When no bar is fed through a lathe chuck, its central hole has to be closed against chips and coolant. The hole is 52 mm across, with a step at its mouth 54.5 mm wide and 2 mm deep and a 2 mm lead-in below the step; 40 mm of depth is free. The closure must sit flush, stay put while the chuck spins about its axis at 4,500 rpm, and, once the gripping jaws are off, come out from the front without loosening anything else. Nothing behind can push it. 600 a year.

The closure sees no working load, only splash and spin about its own axis, so friction can hold it. I turn it from C45 bar and blacken it.

The body is 51.8 mm across and 13 mm long, a sliding fit in the 52 mm hole. A rim of 54.3 mm, 2 mm thick, rests on the step and brings the front flush.

A bought O-ring, 48.5 x 2 mm, both seals and grips. Its groove has a 48.5 mm floor, leaving 1.75 mm to the hole's wall, so the 2 mm cord is squeezed by 12.5 %. The groove is centred 7.5 mm below the front, past the end of the hole's lead-in, where the wall is straight.

A flush plug offers nothing to hold. A blind M6 thread in the centre takes any M6 screw as a puller; with its pilot it is 10 mm deep, and the drill's point, which the model leaves out, goes 1.5 mm further, so 1.5 mm of steel at the thinnest keeps the plug closed.

The model, in build123d:

```python
"""Dust plug."""

from build123d import *

ROOM = 0.4  # between faces that only pass each other
EDGE = 0.5  # chamfer on edges and at the mouths of holes
PITCH = {4: 0.7, 5: 0.8, 6: 1, 8: 1.25, 10: 1.5, 12: 1.75}
CORE = {4: 3.3, 5: 4.2, 6: 5, 8: 6.8, 10: 8.5, 12: 10.2}
THROUGH_D = 52
PLUG_D = 54.5
PLUG_RIM = 2
PLUG_L = 13
PULLER, PULLER_TAP = 6, 7  # a screw in this thread draws the plug
ORING_D = 48.5
GLAND_W = 2.65
GLAND_Z = -7.5
DOWN = (Align.CENTER, Align.CENTER, Align.MAX)


def pilot_depth(size, depth):
    return depth + 3 * PITCH[size]


def tapped_hole(size, depth):
    CounterSinkHole(size / 2, size / 2 + EDGE, depth, 90)
    Cylinder(CORE[size] / 2, pilot_depth(size, depth), align=DOWN, mode=Mode.SUBTRACT)


def turned(outline):
    """The blank that an outline of (radius, z) sweeps."""
    with BuildPart() as blank:
        with BuildSketch(Plane.XZ):
            Polygon(*outline, align=None)
        revolve(axis=Axis.Z)
    return blank.part


rim, r = PLUG_D / 2 - ROOM / 4, THROUGH_D / 2 - ROOM / 4
with BuildPart() as plug:
    add(turned([(0, -PLUG_L), (r - EDGE, -PLUG_L), (r, EDGE - PLUG_L), (r, GLAND_Z - GLAND_W / 2),
                (ORING_D / 2, GLAND_Z - GLAND_W / 2), (ORING_D / 2, GLAND_Z + GLAND_W / 2), (r, GLAND_Z + GLAND_W / 2),
                (r, -PLUG_RIM), (rim, -PLUG_RIM), (rim, -EDGE / 2), (rim - EDGE / 2, 0), (0, 0)]))
    tapped_hole(PULLER, PULLER_TAP)

result = plug.part
```
